Between a robot's base and its turning upper body stands a low pedestal. This cover closes one end of it and carries a warning lamp and a key switch. Datum: the pedestal's centre, on the lower plate's upper face; x points to this end, and the robot's front is -y.

- The plates above and below are 125.9 mm apart. Both end at x = 226, with corners cut along x + |y| = 312.
- An end pillar has its face at x = 220.1, tapped M4 at y = -8, z = 30 and at y = 8, z = 96.
- Corner pillars reach out to x = 150 and |y| = 156; close the end as far as these.
- Lamp: 22 mm barrel, head 46 mm. Key switch: 22 mm barrel, head 28 mm. Both reach 26 mm behind the panel.
- People must see the lamp, and reach the switch, from the front and from this side.
- Indoor use, one piece a year.

One sheet can close all three faces of the end. It is 1.9 mm 5052-H32, laser-cut, bent by 45 degrees twice and painted. The middle face lies on the end pillar at x = 222 outside, and a 96 mm wing runs back from each bend toward a corner pillar. Both stay inside the plates' outline.

The front wing faces halfway between front and side, so lamp and switch go there, one above the other. Their 22.3 mm holes are 44 mm from the bend, near the wing's middle. They stand 50 mm apart in height, which leaves 13 mm between the two heads for fingers on the key.

The sheet is 124.9 mm high, with 0.5 mm free at each plate, so it can be taken off without loosening them. Two M4 screws into the end pillar hold it.

CAD program (OpenSCAD, mm):

```openscad
// Lamp side. z counts from the floor: the lower plate's upper face, the brief's datum, lies at SOLE_Z = 699.53.

$fn = 96;
eps = 0.01;

CLEARANCE_M4 = 4.5;  // ISO 273 medium
SKIN = 1.9;
THICK = 9.53;

DECK_Z = 690;
PEDESTAL_Z = 835;
SOLE_Z = DECK_Z + THICK;
PILLAR_TOP = PEDESTAL_Z - THICK;
SIDE_X = 222;
PILLAR_SCREW_Z = [30, 96];
PILLAR_SCREW_Y = [-8, 8];
SIDE_HALF = 80;
SIDE_WING = 96;
LAMP_Z = 778;
SWITCH_Z = 728;
LAMP_ALONG = 44;
PANEL_HOLE = 22;  // IEC 60947-5-1, 22 mm

BEND = 45;
BEND_RADIUS = 2 * SKIN;  // outer face; the inner radius is one thickness

function arc(centre, r, from, to, steps = 12) =
    [for (i = [0:steps])
        let (a = from + (to - from) * i / steps)
        centre + r * [cos(a), sin(a)]];

// The bent sheet's section line, at a depth below its outer face.
function sheet_line(depth) =
    let (
        wing = SIDE_WING / sqrt(2),
        inset = depth / sqrt(2),
        end_x = SIDE_X - wing - inset,
        end_y = SIDE_HALF + wing - inset,
        bend_x = SIDE_X - BEND_RADIUS,
        bend_y = SIDE_HALF - BEND_RADIUS * tan(BEND / 2),
        r = BEND_RADIUS - depth
    )
    concat(
        [[end_x, -end_y]],
        arc([bend_x, -bend_y], r, -BEND, 0),
        arc([bend_x, bend_y], r, 0, BEND),
        [[end_x, end_y]]
    );

// Hole from the origin down the z axis.
module drilled(d, depth) {
    translate([0, 0, -depth - eps])
        cylinder(d = d, h = depth + 2 * eps);
}

module folded(length) {
    outer = sheet_line(0);
    inner = sheet_line(SKIN);
    linear_extrude(length)
        polygon(concat(outer, [for (i = [len(inner) - 1:-1:0]) inner[i]]));
}

module pedestal_side() {
    difference() {
        translate([0, 0, SOLE_Z + 0.5])
            folded(PILLAR_TOP - SOLE_Z - 1);
        for (i = [0, 1])
            translate([SIDE_X, PILLAR_SCREW_Y[i], SOLE_Z + PILLAR_SCREW_Z[i]])
                rotate([0, 90, 0])
                    drilled(CLEARANCE_M4, SKIN);
    }
}

difference() {
    pedestal_side();
    for (z = [LAMP_Z, SWITCH_Z])
        translate([SIDE_X, -SIDE_HALF, z])
            rotate([0, 0, -BEND])
                translate([0, -LAMP_ALONG, 0])
                    rotate([0, 90, 0])
                        drilled(PANEL_HOLE + 0.3, SKIN);
}
```
